Seven of these tie together the two side tubes of a router's bed, 420 a year in all. The side tubes' inner faces are 700 mm apart and reach from 245 to 495 mm above the floor; each has a 9 mm vent hole, 320 mm above the floor, at the middle of every member's end. The two end members also carry the supports of the table's ball screw on pads 200 mm along the bed, 180 mm across and 20 mm thick, whose undersides lie 380 mm above the floor; the screw's axis is at 452 mm, it pushes along the bed with up to 10 kN, besides the 3.6 kN with which springs keep it stretched between its supports, and the nut's bracket, which hangs 50 mm below that axis, passes over all the others.

One piece serves all seven places, so the screw's end members set its size. It is S235 hollow section, 200 mm wide, 120 mm high and 8 mm thick, sawn square to 700 mm. The width matches the pad's 200 mm. With its top at 380 mm the nut's bracket clears it by 22 mm.

The screw's force acts 132 mm above the tube's middle. Thrust and stretch add up at the screw's fixed end, so 10 + 3.6 = 13.6 kN twists that member with 1.8 kN·m as well as bending it sideways. A closed section takes both easily: the bending stress is at most 2.38 kN·m / 260,000 mm³ = 9 MPa, and the shear from twist stays under 6 MPa. An open channel would twist far more.

The ends are plain, and are welded to the side tubes all round. The piece needs no drilling, as it is vented through the side tubes' holes.

The model, in OpenSCAD:

```openscad
// Bed cross member, along X with Z up; the origin is the tube's middle, 320 mm above the floor.

$fn = 96;

BED_TUBE_W = 150;
Y_RAIL_X = 425;
BED_X = Y_RAIL_X + BED_TUBE_W / 2;
MEMBER_W = 200;
MEMBER_H = 120;
MEMBER_WALL = 8;

module rounded_rectangle(w, h, r) {
    offset(r = r)
        square([w - 2 * r, h - 2 * r], center = true);
}

// EN 10210 hollow section, along X.
module box_tube(w, h, wall, length) {
    rotate([90, 0, 90])
        linear_extrude(length, center = true)
            difference() {
                rounded_rectangle(w, h, 1.5 * wall);
                rounded_rectangle(w - 2 * wall, h - 2 * wall, 0.5 * wall);
            }
}

box_tube(MEMBER_W, MEMBER_H, MEMBER_WALL, 2 * (BED_X - BED_TUBE_W));
```
